- Job: tie the left and right posts of a welding machine's cabinet frame, at front and rear, at the bottom and under the table.
- Posts: 50 mm square, with 986 mm between their inner faces. The part is welded to both, flush with their sides.
- Two 50 mm square bearers are welded to its inner side, 290 mm either side of mid-length. In the upper places, 32 mm square table pads are welded on top.
- Load: at most 1,500 N downward on one piece; take it all at mid-length.
- Environment: indoors, painted with the finished frame.
- The ends are closed by the welds.
- Needed: 400 a year.

The part only has to fill a 986 mm gap and carry 1,500 N, so it is a straight length of standard square steel tube, sawn to 986 mm with square ends. It needs no other machining for the joints.

I take 50 × 50 × 3 mm. The outside matches posts and bearers, so all faces lie flush and the pads have a full seat. With the load at mid-length and the ends taken as hinged, the moment is 1,500 × 986 / 4 = 370 N m. The section modulus is about 7,900 mm³ with the rounded corners, which gives 47 MPa against the 235 MPa yield of S235.

Both ends are welded shut, so hot air would blow out through the last of the weld. One 4.5 mm hole at mid-length, through one wall only, lets it escape. It faces the inside of the cabinet.

The model, in CadQuery:

```python
"""Cross tube, drawn standing on one end: z runs along its length from that end, and x points into the cabinet."""

import cadquery as cq

SKIN = 2
CABINET_X = 545
INSIDE_X = CABINET_X - SKIN
TUBE = 50
TUBE_WALL = 3
TUBE_R = 5
POST_X = INSIDE_X - TUBE / 2
CROSS_L = 2 * POST_X - TUBE


def box_tube(side, wall, radius, length):
    inside = side - 2 * wall
    bore = (
        cq.Workplane("XY")
        .rect(inside, inside)
        .extrude(length)
        .edges("|Z")
        .fillet(max(radius - wall, 1))
    )
    return (
        cq.Workplane("XY")
        .rect(side, side)
        .extrude(length)
        .edges("|Z")
        .fillet(radius)
        .cut(bore)
    )


vent = (
    cq.Workplane("YZ", origin=(TUBE / 2, 0, CROSS_L / 2))
    .circle(4.5 / 2)
    .extrude(-TUBE_WALL)
)  # vent for welding

tube = box_tube(TUBE, TUBE_WALL, TUBE_R, CROSS_L).cut(vent)

result = tube
```
